Letting go of a motorcycle's throttle must shut it, and this spring does that: at least 0.1 N m shut, at most 0.5 N m after 70° of opening, for 500,000 cycles in wet and mud. It surrounds a 31 mm hub, and heights count from the hub's flange: a lug on the flange, 4 mm high, and a fixed post, 7.8 mm high, are both 4.9 mm wide and stand at radius 19.6 to 23.4 mm. Seen from above, the post is 18° clockwise of the lug when shut, and the lug opens anticlockwise; the spring must push the lug clockwise from its far side and bear on the post's far side, within 8 mm of height, 39 mm across the coil and 24.7 mm of radius at the legs. Yearly need: 40,000.

A torsion coil round the hub uses the space that is there. It is formed from 1.5 mm stainless 301 wire, which needs no coating in the wet, and has 3.05 turns at 36 mm mean diameter when fitted and shut, as the model shows it. It must be formed 75° slacker than that: free, it has 2.84 turns at 38.6 mm mean diameter, and its upper leg stands 57° anticlockwise of the lower one, seen from above.

Fitted with 75° of wind-up, it gives E d⁴θ / 64Dn = 190,000 × 5.06 × 1.31 / (64 × 36 × 3.05) = 0.18 N m shut, and 0.35 N m when open. The wire then sees 32M/πd³ = 1,050 MPa, and its life is to be tested.

The coil is left-handed, so opening winds it tighter. Its bore shrinks from 34.5 to about 32.3 mm and still clears the hub. A pitch of 1.85 mm keeps the turns apart, and the height is 7.1 mm.

Both legs turn outward on a 3.2 mm bend, which fits round the 4.9 mm lug and post, and end about 24.5 mm from the axis. The lug inside the bend keeps the leg from slipping outward, and the hub limits how far it can slip inward.

The model, in CadQuery:

```python
"""Return spring.

Z = 0 is the middle of the lower leg's wire, 0.75 mm above the hub's flange.
The lug lies toward +X.
"""

import cadquery as cq

WIRE_D = 1.5
COIL_R = 18
COIL_PITCH = 1.85
COIL_ANGLE = 1098
LEG_BEND = 3.2
LEG_L = 3
COIL_RISE = COIL_PITCH * COIL_ANGLE / 360

# A left-hand coil with two outward legs, as it sits with the throttle shut
piece = cq.Wire.makeHelix(COIL_PITCH, COIL_RISE / 16, COIL_R, lefthand=True).Edges()[0]
coil = [
    piece.moved(
        cq.Location((0, 0, COIL_RISE * k / 16), (0, 0, 1), -COIL_ANGLE * k / 16)
    )
    for k in range(16)
]

# Lower leg, from its tip to the coil
end = coil[0].startPoint()
way = coil[0].tangentAt(0) * -1
out = cq.Vector(end.x, end.y, 0).normalized()
knee = end + (way + out) * LEG_BEND
tip = knee + out * LEG_L
lower_leg = [
    cq.Edge.makeLine(tip, knee),
    cq.Edge.makeTangentArc(knee, out * -1, end),
]
section = cq.Plane(origin=tip, normal=out * -1)

# Upper leg, from the coil to its tip
end = coil[-1].endPoint()
way = coil[-1].tangentAt(1)
out = cq.Vector(end.x, end.y, 0).normalized()
knee = end + (way + out) * LEG_BEND
upper_leg = [
    cq.Edge.makeTangentArc(end, way, knee),
    cq.Edge.makeLine(knee, knee + out * LEG_L),
]

wire = cq.Wire.assembleEdges([*lower_leg, *coil, *upper_leg])

result = (
    cq.Workplane(section)
    .circle(WIRE_D / 2)
    .sweep(wire, transition="transformed", clean=False)
)
```
